At the rear of a 12-tooth servo stator, one insulator must keep the coils off the iron, hold 24 terminal pins of 0.5 mm wire and set the stator's angle in its frame; 10,000 are needed a year. With the stack's rear face and axis as datum, the teeth are 2.6 mm wide at 30° pitch and the coils occupy 11.09 to 15.05 mm radius; slot liners stand out 0.8 mm, with their backs 15.25 mm from the axis; the pins stand at 15.75 mm radius, 7.5° each side of every tooth, and enter a ring-shaped board whose near face is at 3.3 mm. The surrounding frame ledge has a 35 mm bore, is 1.2 mm deep, and has a notch 2.2 mm wide out to 18.2 mm radius in line with one tooth, and the part sees soldering heat at the pins, then 105 °C in resin.

Soldering heat next to thin walls rules out common plastics, so I mould it in PPS-GF40, injected round the pins standing in the tool. Their flattened ends sit 1.25 mm deep.

A rim 34 mm across and 2.8 mm high carries the pins. From it a saddle 2.4 mm wide and 1.2 mm high runs in over each tooth, with rounded edges for the wire. A cheek 4 mm wide at its inner end stops the coil slipping towards the bore. A recess 0.9 mm deep inside the rim fits over the liners' ends with 0.1 mm of play, which centres the part.

Six standoffs, 0.5 mm high, hold the board clear of the wire ends at the pins. One tab, 2 mm wide and 1.1 mm thick, reaches 18 mm radius and enters the frame's notch with 0.1 mm a side. Its edges are chamfered to find the notch.

CAD program (CadQuery, mm):

```python
"""Terminal insulator. The rear end insulator, moulded over the flattened ends of the terminal pins."""

import math
import cadquery as cq

TIE_ANGLE = 45
DRAFT = 1
LEAD_IN = 0.3
MOULD_PLAY = 0.1  # on each side of a moulded seat
TEETH = 12
TOOTH_W = 2.6
TOOTH_ROOT = 15.25
SLOT_R = 0.2
TAB_W = 2
TAB_H = 1
TAB_T = 1.1
HALF_PITCH = 180 / TEETH
LINER_T = 0.2
LINER_OUT = 0.8
WIRE_D, LAYERS = 0.22, (18, 18, 18, 18, 15, 11, 7, 3)  # 0.2 copper under the enamel; turns in each layer, leaving 1 for the needle
COIL_OUT = TOOTH_ROOT - LINER_T
COIL_IN = COIL_OUT - LAYERS[0] * WIRE_D
SADDLE_H = 1.2
REBATE_H = LINER_OUT + MOULD_PLAY
RIM_D, RIM_H, STANDOFF_D, STANDOFF_H = 34, 2.8, 1.2, 0.5
STANDOFF_R = (COIL_OUT + RIM_D / 2) / 2
CHEEK_W, CHEEK_T, CHEEK_H = 4, 0.85, 2.4
PIN_D, PIN_L, PIN_R, PIN_DEPTH = 0.5, 3.2, 15.75, 1.25  # live pins keep 1.5 from all earthed metal, behind moulding, tape or resin
SPADE_W, SPADE_T, SPADE_L, SPADE_RUN_OUT = 0.98, 0.2, 0.4, 0.6
FIRST_TOOTH = -105
TOOTH_ANGLES = [FIRST_TOOTH + 2 * k * HALF_PITCH for k in range(TEETH)]  # phases U, V, W in turn
PIN_ANGLES = [angle + side * HALF_PITCH / 2 for angle in TOOTH_ANGLES for side in (-1, 1)]  # start and end of each coil
PIN_SEATS = [cq.Location((0, 0, 0), (0, 0, 1), -angle) * cq.Location((PIN_R, 0, RIM_H - PIN_DEPTH))
             for angle in PIN_ANGLES]  # in their insulator, which is fitted upside down


def make_end_insulator():
    """Ring with a winding saddle for each tooth; the liners' ends centre and clock it. z = 0 lies on the stack."""
    insulator = cq.Workplane("XY").circle(RIM_D / 2).extrude(RIM_H, taper=DRAFT / 2)
    for reach, height in ((COIL_OUT, RIM_H), (TOOTH_ROOT + MOULD_PLAY, REBATE_H)):
        over_corners = 2 * reach / math.cos(math.radians(HALF_PITCH))
        insulator = insulator.cut(cq.Workplane("XY").polygon(TEETH, over_corners).extrude(height))
    saddle = (
        cq.Workplane("YZ", origin=(COIL_IN - CHEEK_T, 0, 0))
        .center(0, SADDLE_H / 2)
        .rect(TOOTH_W - 2 * MOULD_PLAY, SADDLE_H)
        .extrude(PIN_R - COIL_IN + CHEEK_T)
        .edges("|X and >Z")
        .fillet(SADDLE_H - REBATE_H)
    )
    cheek = (
        cq.Workplane("XY", origin=(COIL_IN - CHEEK_T / 2, 0, REBATE_H))
        .box(CHEEK_T, CHEEK_W, CHEEK_H - REBATE_H, centered=(True, True, False))
    )
    tooth = saddle.union(cheek)
    for k in range(TEETH):
        insulator = insulator.union(tooth.rotate((0, 0, 0), (0, 0, 1), (2 * k + 1) * HALF_PITCH))
    return insulator


def terminal_insulator_body():
    """An end insulator with the stator's tab, and standoffs on which the star board rests clear of the wire ends."""
    standoffs = (
        cq.Workplane("XY", origin=(0, 0, RIM_H))
        .polarArray(STANDOFF_R, HALF_PITCH, 360, TEETH // 2)
        .circle(STANDOFF_D / 2)
        .extrude(STANDOFF_H)
    )
    tab = (
        cq.Workplane("XY")
        .center(RIM_D / 2, 0)
        .rect(2 * TAB_H, TAB_W)
        .extrude(TAB_T)
        .edges("|Z")
        .fillet(2 * SLOT_R)
        .rotate((0, 0, 0), (0, 0, 1), -TIE_ANGLE)
    )
    return (
        make_end_insulator()
        .union(standoffs)
        .union(tab)
        .edges()
        .filter(lambda e: abs(e.Center().z - TAB_T) < 0.001
                and math.hypot(e.Center().x, e.Center().y) > RIM_D / 2 + LEAD_IN)
        .chamfer(LEAD_IN)
    )


def make_terminal_pin():
    """One end is flattened to a spade, which anchors it in the moulding against pull and twist."""
    x, y = SPADE_T / 2, (SPADE_W - SPADE_T) / 2
    spade = (
        cq.Workplane("XY")
        .moveTo(x, -y)
        .lineTo(x, y)
        .threePointArc((0, SPADE_W / 2), (-x, y))
        .lineTo(-x, -y)
        .threePointArc((0, -SPADE_W / 2), (x, -y))
        .close()
    )
    wire_z = SPADE_L + SPADE_RUN_OUT
    run_out = cq.Solid.makeLoft([
        spade.val().moved(cq.Location((0, 0, SPADE_L))),
        cq.Wire.makeCircle(PIN_D / 2, cq.Vector(0, 0, wire_z), cq.Vector(0, 0, 1)),
    ])
    wire = (
        cq.Workplane("XY", origin=(0, 0, wire_z))
        .circle(PIN_D / 2)
        .extrude(PIN_L - wire_z)
        .faces(">Z")
        .edges()
        .chamfer(PIN_D / 10)
    )
    return spade.extrude(SPADE_L).union(cq.Workplane(obj=run_out)).union(wire)


body, pin = terminal_insulator_body(), make_terminal_pin()
pins = cq.Workplane("XY").newObject([pin.val().moved(seat) for seat in PIN_SEATS])

result = body.cut(pins)
```
